- Gives an M8 screw its thread at the gasketed openings of a robot's hull, and stops the cover plate before the gasket is crushed.
- The hull frame is 8 mm steel, with a Ø14.4 mm hole at each screw.
- At 18 of a robot's 33 screws the hull's 6 mm side plate meets the frame from behind, its inner face 10 mm from the screw's axis.
- On it lies a 3 mm closed-cell foam gasket with the same hole. It seals best squeezed to 2 mm.
- The screws reach up to 13 mm past the cover plate's inner face.
- Pull on a screw: up to 2 kN outward, where the water monitor's foot is bolted down.
- The hull wades and is hosed down. No water may pass along the thread into it.
- 3,960 a year.

Water that creeps down a screw must end in a closed hole, so this is a blind boss and not a nut. It is turned from S235 bar, which welds to the frame without trouble.

A Ø14 pilot passes through frame and gasket. It is 10 mm long: 8 for the frame and 2 for the squeezed gasket. The cover plate therefore lands on steel, and the screw's torque can't crush the foam.

Behind the frame the body steps out to Ø18. Beside the side plates that leaves only 1 mm, and a 3 mm fillet weld round the body would run 2 mm into the plate. So the body's edge at the shoulder has a 1.5 mm bevel, and a TIG weld fills it flush, within the Ø18. What is left of the shoulder rests on the frame and sets the pilot's depth.

The weld seals the boss and carries the pull. It is 1.5 mm thick at its thinnest, along the frame, which on a mean Ø16.5 gives 78 mm², about 26 MPa at 2 kN. The bosses are welded in before the frame goes onto the side plates, while the torch can reach all round them.

The M8 thread is 15 mm deep, 2 more than the longest screw uses. The whole boss is 22 mm long, which leaves nearly 3 mm of solid metal beyond the drill's tip. The thread is masked when the hull is coated.

CAD program (CadQuery, mm):

```python
"""Frame boss."""

import cadquery as cq

RIM_T = 8
GASKET_SET = 2
BLIND_BOSS = {6: (11, 15, 17, 11), 8: (14, 18, 22, 15), 12: (20, 26, 30, 21)}  # by thread: pilot, body, length, tapped depth
PITCH = {3: 0.5, 4: 0.7, 5: 0.8, 6: 1, 8: 1.25, 10: 1.5, 12: 1.75, 14: 1.5, 16: 1.5, 22: 1.5}


def turned(*corners):
    """Revolves an outline of (radius, z) about a plane's z."""
    return cq.Workplane("XZ").polyline(corners).close().revolve(360, (0, 0), (0, 1))


def tapped(part, places, d, depth):
    """Blind threads down from each place, with their tap drill's hole."""
    core, drilled = (d - PITCH[d]) / 2, depth + 2.5 * PITCH[d]
    hole = turned((0, 0), (d / 2, 0), (d / 2, -depth), (core, -depth), (core, -drilled), (0, -drilled - 0.36 * core))
    for place in places:
        part = part.cut(hole.translate(place))
    return part


thread = 8
pilot_length = RIM_T + GASKET_SET
weld_bevel = 1.5  # holds the sealing weld within the body, clear of the side plate

pilot, body, length, depth = BLIND_BOSS[thread]
boss = turned(
    (0, -length),
    (body / 2 - 1, -length),
    (body / 2, -length + 1),
    (body / 2, -pilot_length - weld_bevel),
    (body / 2 - weld_bevel, -pilot_length),
    (pilot / 2, -pilot_length),
    (pilot / 2, -0.4),
    (pilot / 2 - 0.4, 0),
    (0, 0),
)
boss = tapped(boss, [(0, 0, 0)], thread, depth)

result = boss
```
